- Closes the top of a robot's pedestal and carries the cast base of its slew drive.
- Below: a welded sheet column, 640 mm square outside, 6 mm wall, 80 mm corner radii.
- Above, centred on the slew axis: the base's flange, 660 mm in diameter, with a 520 mm spigot 8 mm long.
- The base brings twelve M16 screws on a 620 mm circle, the first at 15 degrees. They reach 21 mm into the plate, and the two at the slew stop 23 mm.
- A motor hangs under the base and comes down through this plate with it. It fits inside a 512 mm circle.
- Overturning moment 10 kN m. If the robot hits its slew stop, one of the two screws there is pulled with 80 kN.
- The base must sit flat and upright after the pedestal has been welded.
- 120 are needed a year.

Welding will pull this plate out of flat, so the surfaces that matter are cut last. The blank is plasma-cut from S235 plate, welded to the column, and only then machined: a 662 mm seat 1 mm deep, the 520 mm pilot bore, and the tapped holes.

The outline is 670 mm square with 95 mm corners, which leaves a 15 mm ledge round the column for the weld. The pilot bore goes right through, so it centres the base and also lets the motor pass.

Thickness comes from the threads. Under the seat 24 mm remains, and all twelve M16 holes are tapped through it. With 23 mm engaged, the 80 kN pull puts 80,000 / (π × 16 × 23) = 69 MPa of shear on the thread's cylinder, which S235 bears. In normal work the moment adds about 4 × 10,000,000 / (12 × 620) = 5.4 kN to a screw. The four 6.6 mm holes in the corners could hold only a loose plate on a machine. This one is machined after welding, when they open into the hollow column and the whole pedestal is clamped instead, so they can be left out.

The model, in build123d:

```python
"""Top plate."""

from math import asin, atan2, cos, degrees, dist, radians, sin, tan
from typing import NamedTuple
from build123d import *

UP = (0, 0, 1)


def polar(r, angle, centre=(0, 0)):
    return centre[0] + r * cos(radians(angle)), centre[1] + r * sin(radians(angle))


def ring_of(r, count, first=0, centre=(0, 0)):
    return [polar(r, first + 360 * k / count, centre) for k in range(count)]


def on(z, points):
    return [(x, y, z) for x, y in points]


def plus(a, b):
    return a[0] + b[0], a[1] + b[1]


class Eye(NamedTuple):
    """A boss that an outline runs round."""
    x: float
    y: float
    r: float


def course(corners, closed=True):
    """The straight runs [start, end, heading] through corners (x, y), rounded corners (x, y, r) and eyes."""
    def reach(corner):
        return corner.r if isinstance(corner, Eye) else 0

    runs = []
    for a, b in zip(corners, [*corners[1:], *corners[:closed]]):
        way = degrees(atan2(b[1] - a[1], b[0] - a[0]) - asin((reach(b) - reach(a)) / dist(a[:2], b[:2])))
        runs.append([polar(reach(a), way - 90, a), polar(reach(b), way - 90, b), way])
    for before, corner, after in list(zip([runs[-1], *runs], corners, runs))[not closed:]:
        if len(corner) > 2 and not isinstance(corner, Eye):
            back = corner[2] * abs(tan(radians(after[2] - before[2]) / 2))
            before[1], after[0] = polar(-back, before[2], corner), polar(back, after[2], corner)
    return runs


def joined(runs, closed):
    edges = [Edge.make_line(a, b) for a, b, _ in runs]
    for (_, end, way), (start, _, _) in zip(runs, [*runs[1:], *runs[:closed]]):
        if dist(end, start) > 1e-6:
            edges.append(Edge.make_tangent_arc(end, polar(1, way), start))
    return edges


def outline(*corners):
    """A face of lines and arcs, anticlockwise."""
    face = Face(Wire(joined(course(corners), True)))
    return face if face.normal_at().Z > 0 else -face


def square(width, height, r=0, at=(0, 0)):
    return outline(*[(*plus(at, (sx * width / 2, sy * height / 2)), *[r] * (r > 0)) for sx, sy in ((-1, -1), (1, -1), (1, 1), (-1, 1))])


def plate(face, t, *holes, windows=(), z=0):
    with BuildPart() as part:
        extrude(Pos(0, 0, z) * face, t, dir=UP)
        for window in windows:
            extrude(Pos(0, 0, z) * window, t, dir=UP, mode=Mode.SUBTRACT)
        drill(*holes)
    return part.part


PITCH = {3: 0.5, 4: 0.7, 5: 0.8, 6: 1, 8: 1.25, 10: 1.5, 12: 1.75, 16: 2, 20: 2.5}
CORE_DRILL = {4: 3.3, 5: 4.2, 8: 6.8, 12: 10.2}
LEAD_IN, SEAT_CUT, FIXTURE_D = 1, 1, 6.6  # chamfer of bores; depth of a seat that is milled into a plate; holes that could hold a loose plate on a machine


class Holes(NamedTuple):
    """Like holes: their mouths, the way these face, and how they are made (drilled, tapped, reamed or bored)."""
    kind: str
    at: list
    out: tuple
    d: float
    depth: float
    through: bool = False
    pitch: float = 0
    sink: tuple = (0, 0)

    @property
    def core(self):
        return CORE_DRILL[self.d] if self.d in CORE_DRILL and self.pitch == PITCH[self.d] else self.d - self.pitch

    @property
    def drilled_to(self):
        return self.depth if self.through else self.depth + {"tapped": 3 * self.pitch, "reamed": 0.6}.get(self.kind, 0)

    def mouths(self):
        return [Plane(p, z_dir=self.out).location for p in self.at]

    def from_behind(self):
        """The same through holes, made from their other end."""
        return self._replace(at=[tuple(Vector(p) - Vector(self.out) * self.depth) for p in self.at], out=tuple(-v for v in self.out))

    def seats(self):
        return [mouth * Pos(0, 0, -self.sink[1]) for mouth in self.mouths()]

    def threads(self):
        return [{"male": False, "d": self.d, "pitch": self.pitch, "from": list(p), "to": list(Vector(p) - Vector(self.out) * self.depth)} for p in self.at]


def tapped(at, out, m, depth, through=False, pitch=0):
    return Holes("tapped", at, out, m, depth, through, pitch or PITCH[m])


def drilled(at, out, d, depth, through=True):
    return Holes("drilled", at, out, d, depth, through)


def bored(at, out, d, depth, through=False):
    return Holes("bored", at, out, d, depth, through)


def fixture(t, points, z=0):
    return drilled(on(z + t, points), UP, FIXTURE_D, t)


def drill(*tables):
    for holes in tables:
        r, depth = holes.d / 2, holes.depth
        wall = [(r + LEAD_IN, 0), (r, -LEAD_IN)] if holes.kind == "bored" else [(r, 0)]
        if holes.sink[1]:
            wall = [(holes.sink[0] / 2, 0), (holes.sink[0] / 2, -holes.sink[1]), (r, -holes.sink[1])]
        wall.append((r, -depth))
        if holes.drilled_to > depth:
            pilot = holes.core / 2 if holes.kind == "tapped" else r - 0.1
            wall += [(pilot, -depth), (pilot, -holes.drilled_to)]
        cutter = Solid.revolve(Face(Wire.make_polygon([(x, 0, z) for x, z in [(0, 0), *wall, (0, wall[-1][1])]])), 360, Axis.Z)
        add([mouth * cutter for mouth in holes.mouths()], mode=Mode.SUBTRACT)


COLUMN = 640
COLUMN_R = 80
TOP = 670
TOP_T = 24
BASE_D = 660
BASE_PILOT = 520
BASE_BOLTS = ring_of(310, 12, 15)
TOP_SEAT, TOP_BORE = drilled([(0, 0, TOP_T + SEAT_CUT)], UP, BASE_D + 2, SEAT_CUT, False), bored([(0, 0, TOP_T)], UP, BASE_PILOT, TOP_T, True)
TOP_HOLES = tapped(on(TOP_T, BASE_BOLTS), UP, 16, TOP_T, True)
PLATE_FIXTURE = ring_of(385, 4, 45)  # one hole in each corner, inside the column's wall
TOP_FIXTURE = fixture(TOP_T + SEAT_CUT, PLATE_FIXTURE)


def top_plan():
    return square(TOP, TOP, COLUMN_R + (TOP - COLUMN) / 2)


result = plate(top_plan(), TOP_T + SEAT_CUT, TOP_SEAT, TOP_BORE, TOP_HOLES, TOP_FIXTURE)
```
